Two links drive a crank in each joint of a powered prosthesis. This pin connects them to the crank's two cheeks.

**Requirements, measured each way from the middle plane**
- A loose spacer, 8 mm bore, reaches to 12 mm.
- Link eyes with 8 mm PTFE-lined bushes lie from 12.1 to 18.1 mm.
- Cheeks with 8 mm bores lie from 18.3 to 23.9 mm. Each has an M3 threaded hole toward the pin at 21.1 mm.
- The pin must not stand outside the cheeks; the housing passes close by.
- It carries 4.7 kN, shared equally by the links and reversing every stride.
- It must neither turn in the cheeks nor creep sideways, yet come out for service.
- Twenty a year.

Reversing load and sliding bushes call for a hard pin, so I turn it from 420 stainless, harden it right through and grind it to 7.97 mm.

Each link pulls 2.35 kN, 6 mm inside the middle of its cheek. At worst, bending between the links is 2,350 × 6 / 50 = 280 MPa, modest for hardened steel.

The length is 47 mm, which leaves each end 0.4 mm below the cheek's outer face. A flat about 0.6 mm deep runs from 19.3 mm to each end. The set screw at 21.1 mm bears on it and stops rotation. The shoulder where the flat begins stops the pin from creeping past the screw, and the two opposed shoulders hold it both ways. Small end chamfers help it through the bushes.

The pin has 0.03 mm of play in the cheeks' bores, and an M3 screw can't keep it still against 2.35 kN reversing in each cheek. Medium-strength retaining compound must fill that play, or the pin frets and shakes its screws loose. It goes into the far cheek's bore and onto the pin's last 5 mm, to keep it out of the bushes, and the screws get thread lock. For service, the screws come out first, then the pin is pressed out.

The model, in FreeCAD:

```python
"""Crank pin."""

import FreeCAD as App
import Part
from FreeCAD import Vector

CHEEK_OUT = 23.9
LEAD_IN = 0.4
PIN_CHAMFER = 0.5
PIN_D, PIN_PLAY, PIN_FLAT, PIN_FLAT_FROM = 8, 0.03, 3.4, 19.3

# a set screw in each cheek bears on a flat, beside its shoulder, so that the pin can neither turn nor walk
half_length = CHEEK_OUT - LEAD_IN
pin = Part.makeCylinder((PIN_D - PIN_PLAY) / 2, 2 * half_length, Vector(0, 0, -half_length))
pin = pin.makeChamfer(PIN_CHAMFER, [e for e in pin.Edges if isinstance(e.Curve, Part.Circle)])
for z in (-PIN_FLAT_FROM - PIN_D, PIN_FLAT_FROM):
    pin = pin.cut(Part.makeBox(2, PIN_D, PIN_D, Vector(PIN_FLAT, -PIN_D / 2, z)))

result = pin
Part.show(result)
```
